At the right rear corner of a twin-boom aircraft, three things meet: a tail tube, an upright fin and the stabilizer. This part joins them.

Datum: the tail tube's rear end, on its axis; x aft, z up.

- Tube: carbon, 30 mm outside, 28 inside, coming from ahead.
- Stabilizer: its two carbon tubes, 16 mm outside and in line with the bolts, end 22 mm inboard. Its skins stop 2 mm short of that, to grow with heat. Chord 260 mm, 32.5 thick, trailing edge at x 245, z 2. Two M5 bolts at x 45 and 160, z 2, in metal sleeves 8 mm across, 45 and 40 long.
- Fin: the root's trailing edge at x 219, z 30, from where the root rises 10° forward; chord 240, 34 thick, swept 10° aft, leaning 8° inboard. Skins 0.9 mm. A 12 mm tube, 78 mm ahead of the trailing edge, reaches 22 mm below the root.
- Cables run from the tube into fin and stabilizer.
- Loads: 150 N of stabilizer lift, 50 N sideways on the fin.
- Sun, -10 to 40 °C. 100 a year.

Three directions meet here, with cable ways between them. A moulding would need several slides, for only 100 a year. I print it as one piece in PA12 powder and paint it.

The tube enters 130 mm deep in a 30.2 mm bore. The stabilizer's lift acts about 115 mm behind the socket's middle, which makes 17 N m, and that length turns it into a couple of some 200 N.

A plug reaches 12 mm into the fin's skins, and a 12.2 mm bore holds the fin's tube. Below the socket the body runs out in a slim ventral blade.

The stabilizer's tubes seat on a boss round each bolt, and these carry its whole load. A rim with the outline of its section only carries its shape on to the body: it stands 2 mm clear of the skins, which need that gap to grow with heat. Metal sleeves pass right through, so the bolts' preload doesn't creep away in the nylon.

Between these the body is hollow, with walls of about 1.5 mm. The hollow ends where it would narrow below 1 mm, since powder wouldn't come out. A 22 mm hole behind the tube and a 14 mm one inboard pass the cables.

CAD program (CadQuery, mm):

```python
"""Right fin root. The brief's datum lies at x 2215, y 0, z 410 here; the stabilizer lies toward -y."""

import math
import cadquery as cq

HANDS = (-1, 1)
BOND = 0.15  # epoxy bond line
EDGE = 0.8  # half thickness of a trailing edge
STAB_TIP, STAB_CHORD, STAB_THICK = 702, 260, 0.125
FIN_SPAN, FIN_ROOT_CHORD, FIN_TIP_CHORD, FIN_THICK, FIN_SKIN = 325, 240, 162, 0.14, 0.9
STAB_TE, STAB_Z = 2460, 412
FIN_TE, FIN_Z, FIN_SWEEP, FIN_LEAN = 2434, 440, 10, 8  # each fin leans inward about its tail tube
PLUG = 12  # how far a tip or root fairing reaches into its skins
PRINT_WALL = 1.2
ROOT_WALL = 1.5
PRINT_GAP = 1
FIN_ROOT = [  # z at the trailing edge, its x, tilt, chord, thickness
    (342, 2262, 0, 54, 6), (356, 2310, 0, 118, 14), (373, 2368, 0, 188, 24), (391, 2430, 0, 268, 34),
    (407, 2463, 1, 312, 42), (423, 2443, 5, 272, 38),
]
TAIL_SOCKET = [(2085, 18), (2115, 18.5), (2150, 21), (2190, 22.5), (2240, 15)]  # x, radius
STAB_BOLTS_X, STAB_BOSS = (2260, 2375), (23, 18)
STAB_TUBE = 16
STAB_PAD_NOSE = 3  # thickness at the nose of the rim that faces the stabilizer's skins; its tubes seat on the bosses
STAB_SLEEVE = 8  # takes a bolt's preload through the nylon
FIN_TUBE_X, FIN_TUBE, FIN_TUBE_Y = -78, 12, -22
BOOM_Y = 724
BOOM_Z = 410
TAIL_TUBE, TAIL_TUBE_END = 30, 2215
X = cq.Vector(1, 0, 0)
Y = cq.Vector(0, 1, 0)
ORIGIN = cq.Vector(0, 0, 0)


def steps(a, b, count):
    return [a + (b - a) * k / count for k in range(count + 1)]


def barrel(d, start, end):
    run = cq.Vector(*end) - cq.Vector(*start)
    return cq.Solid.makeCylinder(d / 2, run.Length, cq.Vector(*start), run)


def closed_spline(points):
    """A spline through the points, closed by a straight line."""
    edge = cq.Edge.makeSpline(points, parameters=[float(k) for k in range(len(points))])
    return cq.Wire.assembleEdges([edge, cq.Edge.makeLine(edge.endPoint(), edge.startPoint())])


def pos(x, y, z):
    return cq.Location(cq.Vector(x, y, z))


def turn(axis, angle):
    return cq.Location(ORIGIN, axis, angle)


def table(rows, x):
    """The row at x, on curves that pass through the given rows and never overshoot them."""
    k = min(max(sum(r[0] <= x for r in rows) - 1, 0), len(rows) - 2)

    def rate(i, c):
        return (rows[i + 1][c] - rows[i][c]) / (rows[i + 1][0] - rows[i][0])

    def slope(i, c):
        p, q = rate(max(i - 1, 0), c), rate(min(i, len(rows) - 2), c)
        return 2 * p * q / (p + q) if p * q > 0 else 0

    h = rows[k + 1][0] - rows[k][0]
    t = (x - rows[k][0]) / h
    return [(1 + 2 * t) * (1 - t) ** 2 * rows[k][c] + t * t * (3 - 2 * t) * rows[k + 1][c]
            + h * t * (1 - t) * ((1 - t) * slope(k, c) - t * slope(k + 1, c)) for c in range(1, len(rows[0]))]


def thickness(t):
    """Half the NACA four-digit thickness, for a thickness of 1, at t * t of the chord."""
    u = t * t
    return 5 * (0.2969 * t - 0.126 * u - 0.3516 * u ** 2 + 0.2843 * u ** 3 - 0.1036 * u ** 4)


def chord(y):
    return FIN_ROOT_CHORD + (FIN_TIP_CHORD - FIN_ROOT_CHORD) * y / FIN_SPAN


def foil_point(side, y, t):
    c, u = chord(y), t * t
    return cq.Vector(c * (u - 1), y, c * side * FIN_THICK * thickness(t) + side * EDGE * u)


def flank(side, y, depth, t):
    """The point that lies depth beneath the fin's skin, in the section at y."""
    inward = (Y * side).cross(foil_point(side, y, t + 1e-4) - foil_point(side, y, t - 1e-4)).normalized()
    growth = (foil_point(side, y + 0.5, t) - foil_point(side, y - 0.5, t)).dot(inward)
    return foil_point(side, y, t) + inward * (depth * math.hypot(1, growth))


def flank_at(side, y, depth, x):
    """Where a flank, depth beneath the skin, passes x: its parameter."""
    t = math.sqrt(1 + x / chord(y))
    for _ in range(4):
        t += (x - flank(side, y, depth, t).x) / (2 * t * chord(y))
    return t


def rib_outline(y, depth, back):
    """A rib's face at y, in the fin's frame: from the nose to back."""
    lower, upper = ([flank(side, y, depth, t) for t in steps(0, flank_at(side, y, depth, back), 16)]
                    for side in HANDS)
    return closed_spline(lower[:0:-1] + upper)


def foil_wire(front, back, thick, edge=EDGE, end=1):
    """A whole section in the x-z plane, cut off at end * end of its chord."""
    c = back - front
    return closed_spline([
        cq.Vector(front + c * t * t, 0, math.copysign(thick * thickness(abs(t)) + edge * t * t, t))
        for t in steps(-end, end, 28)
    ])


def foil_room(front, back, thick, wall, nose):
    """The hollow in such a section, behind an even wall that is nose times as thick in front. It ends where it grows too narrow."""
    thick, edge, end = thick - 1.7 * wall, EDGE - wall, 1
    while thick * thickness(end) + edge * end * end < PRINT_GAP / 2:
        end -= 0.0002
    return foil_wire(front + nose * wall, back, thick, edge, end)


def section_frame(x, z, tilt):
    lean = pos(0, 0, BOOM_Z) * turn(X, -FIN_LEAN) * pos(0, 0, -BOOM_Z)
    return lean * pos(x, 0, z) * turn(Y, tilt) * turn(X, 90)


def section(z, x, tilt, length, thick, wall=0):
    foil = foil_room(-length, 0, thick, wall, nose=2) if wall else foil_wire(-length, 0, thick)
    return foil.moved(section_frame(x, z, tilt))


def fin_plug(a, b, depth, back):
    return cq.Solid.makeLoft([rib_outline(y, depth, back) for y in (a, b)], True)


def make_left_fin_root():
    """Tail socket, ventral blade and stabilizer seat in one. The stabilizer lies toward +y."""
    frame = section_frame(FIN_TE, FIN_Z, FIN_SWEEP)
    seat = BOOM_Y - STAB_TIP
    socket_start, socket_end = TAIL_SOCKET[0][0], TAIL_SOCKET[-1][0]
    given = [*FIN_ROOT, (FIN_Z, FIN_TE, FIN_SWEEP, FIN_ROOT_CHORD, FIN_THICK * FIN_ROOT_CHORD)]
    rows = [(z, *table(given, z)) for z in steps(FIN_ROOT[0][0], FIN_Z, 14)]

    room_rows = rows[1:-1] + [(FIN_Z - 2, *table(given, FIN_Z - 2))]
    room = (
        cq.Workplane(obj=cq.Solid.makeLoft([section(*row, ROOT_WALL) for row in room_rows], True))
        .union(fin_plug(-6, PLUG + 1, FIN_SKIN + BOND + PRINT_WALL + 0.4, -30).moved(frame))
        .cut(barrel(TAIL_TUBE + 3.6, (socket_start, 0, BOOM_Z), (TAIL_TUBE_END + 2, 0, BOOM_Z)))
        .cut(
            cq.Solid.makeBox(16, PLUG + 4 - FIN_TUBE_Y, 60, cq.Vector(FIN_TUBE_X - 8, FIN_TUBE_Y - 2, -30))
            .moved(frame)
        )
    )
    for x in STAB_BOLTS_X:
        room = room.cut(barrel(STAB_SLEEVE + 4, (x, -30, STAB_Z), (x, 30, STAB_Z)))

    foil = -STAB_CHORD, 0, STAB_THICK * STAB_CHORD
    rim = foil_wire(*foil).moved(pos(STAB_TE, 0.5, STAB_Z))
    hollow = foil_room(*foil, ROOT_WALL, nose=STAB_PAD_NOSE / ROOT_WALL).moved(pos(STAB_TE, 0.5 + ROOT_WALL, STAB_Z))
    pad = (
        cq.Workplane(obj=cq.Solid.extrudeLinear(rim, [], Y * (seat - 0.5)))
        .cut(cq.Solid.extrudeLinear(hollow, [], Y * seat))
    )
    for x in STAB_BOLTS_X:
        pad = pad.union(barrel(STAB_TUBE + 2, (x, 1, STAB_Z), (x, seat, STAB_Z)))

    socket = (
        cq.Workplane("XY", origin=(0, 0, BOOM_Z))
        .moveTo(socket_start, 0)
        .lineTo(*TAIL_SOCKET[0])
        .spline(TAIL_SOCKET[1:], includeCurrent=True)
        .lineTo(socket_end, 0)
        .close()
        .revolve(360, (0, 0, 0), (1, 0, 0))
    )
    root = (
        cq.Workplane(obj=cq.Solid.makeLoft([section(*row) for row in rows]))
        .union(fin_plug(-1, PLUG, FIN_SKIN + BOND, -28).moved(frame))
        .union(socket)
        .union(pad)
    )
    for x, boss in zip(STAB_BOLTS_X, STAB_BOSS):
        root = root.union(barrel(16, (x, -boss, STAB_Z), (x, 0, STAB_Z)))
    root = (
        root.cut(room)
        .cut(barrel(TAIL_TUBE + 0.2, (socket_start - 1, 0, BOOM_Z), (TAIL_TUBE_END, 0, BOOM_Z)))
        .cut(barrel(22, (TAIL_TUBE_END - 1, 0, BOOM_Z), (TAIL_TUBE_END + 8, 0, BOOM_Z)))
        .cut(
            cq.Solid.makeCylinder(FIN_TUBE / 2 + 0.1, 60, cq.Vector(FIN_TUBE_X, FIN_TUBE_Y, 0), Y)
            .moved(frame)
        )
    )
    for x in STAB_BOLTS_X:
        root = root.cut(barrel(STAB_SLEEVE + 0.2, (x, -30, STAB_Z), (x, 30, STAB_Z)))
    middle = sum(STAB_BOLTS_X) / 2
    return root.cut(barrel(14, (middle, 0, STAB_Z), (middle, 30, STAB_Z)))


result = make_left_fin_root().mirror("XZ")
```
